Design the wheel that a brake pin catches in a robot's wrist joint.

- It sits on a motor shaft 23 mm across, between two bronze washers 32 mm across that press it with 210 N. It must slip between them at 0.46 to 0.81 N·m and otherwise turn with them.
- The pin is hardened, 4 mm thick, and moves radially. Its guide ends 20 mm from the shaft's axis; with the pin out, its tip is at 16.5 mm.
- The motor runs at up to 3,000 rpm and drives the joint through 100:1. When power fails with the joint at rest, it should move no more than 0.7° before it is caught.
- Axial room between the washers: 2.2 mm, at which their spring gives the 210 N.
- Greased, inside a sealed housing. 120 a year.

The star takes a blow from a hard pin and rubs on bronze, so it has to be hard and flat. I laser cut it from 2.5 mm stainless 420, harden it to 48 HRC and grind it to 2.2.

The hub is 32 mm across, to match the washers. The bore is 23.3 mm, so the star floats on the shaft and only friction drives it.

Six spokes, 5 mm wide, reach out to 38 mm across. That clears the pin's guide by 1 mm and gives the pin 2.5 mm of overlap. At the pin's tip the gap between spokes is 12 mm, so a 4 mm pin falls in easily. Even if it lands on a spoke first, the rotor turns at most one pitch of 60° before it is caught: 0.6° at the joint. Twelve such spokes would leave 3.6 mm, too narrow for the pin.

The clutch slips at 0.81 N·m at most. A spoke's flank meets the pin aslant, at the edge of its tip, so the rotor puts at most 0.81 / 0.0165 = 49 N on a spoke. The blow that stops the light star itself comes on top.

The part in build123d (millimetres):

```python
"""Small brake star."""

import math
from collections import namedtuple
from types import SimpleNamespace
from build123d import *

GAP = 0.5
LEAD = 0.5
SEAM_SLANT = 14
CARRIER_RIM = 3
STANDOFF = 15
BOARD = 1.6
READ_HEAD = 0.9
READ_GAP = 0.4
DISC = 1.2
RING_RESERVE = 0.2
OUTPUT_DISC = 1.5
RING_SHIM = 0.5
RING_NUT = 2.5
RING_GAP = READ_HEAD + READ_GAP
PRELOAD_ROOM = 1
STAR = 2.2
WASHER = 0.8
CLUTCH_SHIM = 0.2
PIN_HEIGHT = 4.5
Socket = namedtuple("Socket", "name neck spigot grip band wall screw length count cord")
SMALL_SOCKET = Socket("Small", 84, 72, 10, 9, 7, 3, 10, 6, 1)


def joint_sizes(**given):
    """A joint's levels along z, from the output (below) to the cap; its branch runs along +x at z = 0."""
    j = SimpleNamespace(**given)
    j.mouth = GAP - j.out
    j.output = j.mouth + j.seal[1] + 1.2
    j.face = j.output + j.reducer[0]
    j.seat = j.face + j.reducer[1]
    j.rear = j.seat + j.reducer[2]
    j.lip = j.rear + 2
    j.front = j.lip + PRELOAD_ROOM
    j.web = j.front + j.bearing[2]
    j.motor = j.web + 1
    j.ledge = j.motor + j.stator[2] + 3
    j.deck = j.ledge + CARRIER_RIM
    j.under, j.back = j.ledge - 2, j.ledge - 3
    j.star = j.deck + PIN_HEIGHT - STAR / 2
    j.pack = j.star + STAR + WASHER
    j.clip = j.pack + j.spring[1] + CLUTCH_SHIM
    j.tail = j.bearing[0] - 2
    j.pocket_floor = j.stator[0] / 2 + 3.5
    j.board = j.deck + STANDOFF
    j.motor_ring, j.output_ring = j.board - RING_GAP - DISC, j.board + BOARD + RING_GAP
    j.shaft_end, j.tube_end = j.motor_ring - RING_RESERVE, j.output_ring + OUTPUT_DISC + RING_NUT + LEAD
    j.neck, j.tube_step, j.keyway = j.tube[0] - 1, j.output_ring - RING_SHIM, j.output_ring - RING_SHIM / 2
    j.dish = j.output - j.plate
    j.room = j.d - 2 * j.wall
    j.circle = j.room - 10
    j.boss = j.bearing[1] + 6
    j.brake = j.clutch / 2 + 6.5
    j.leads = max((j.stator[0] + j.stator[1]) / 4, j.brake + 4)
    j.seam = j.socket.neck / 2 + 2.5 - j.d / 2 * math.tan(math.radians(SEAM_SLANT))
    j.cap_seat = j.ledge - 2 * j.cap_screw[0] + j.cap_screw[1]
    return j


SMALL = joint_sizes(name="Small", size=17, d=86, out=61.7, branch=54, cap=50, cap_edge=6, blend=6, wall=3.5, socket=SMALL_SOCKET, pocket=40,
                    seal=(80, 4), reducer=(5, 14, 8), reducer_d=78, pilot=62, ring=55, fixed_screws=(71, 3, 20, 12), output_screws=(42, 5, 12, 8), plate=6,
                    stator=(60, 38, 20), bearing=(25, 37, 7), tube=(12, 9), tube_bearing=(12, 18, 4), disc=30, pole=1.28, carrier_play=0.06,
                    cap_screw=(3, 40), cap_angles=(55, 180, 305), post_angles=(90, 210, 330), brake_angle=135, clutch=32, spring=(0.4, 1.2, 2), preload=(3, 2.25))
UP = (0, 0, 1)
CUT = Mode.SUBTRACT


def drill(holes):
    """Takes these holes out of the part that is being built."""
    tools = []
    for h in holes:
        r, cone = h.d / 2, h.depth - 0.3 * h.d
        mouth = [(h.tap / 2, 1), (h.tap / 2, -h.thread), (r, -h.thread)] if h.tap else [(h.sink / 2 + 0.3, 0.3), (r, r - h.sink / 2)] if h.sink else [(r, 1)]
        section = Face(Wire.make_polygon([(x, 0, z) for x, z in [(0, mouth[0][1]), *mouth, (r, -cone), (0, -h.depth)]]))
        tools.append(Plane(h.at, z_dir=-Vector(h.along)) * Solid.revolve(section, 360, Axis.Z))
    add(tools, mode=CUT)


def plate(flat, thick, holes=()):
    with BuildPart() as part:
        extrude(flat, thick, dir=UP)
        if holes:
            drill(holes)
    return part.part


def star_flat(j):
    """Six spokes, between which the brake pin falls. The star slips between two washers until the rotor stands"""
    with BuildSketch() as flat:
        with PolarLocations(0, 3, j.brake_angle + 30, 180):
            Rectangle(j.d, 5)
        Circle(j.brake - 3.5, mode=Mode.INTERSECT)
        Circle(j.clutch / 2)
        Circle(j.tail / 2 + 0.15, mode=CUT)
    return flat.sketch.face()


j = SMALL

result = plate(star_flat(j), STAR)
```
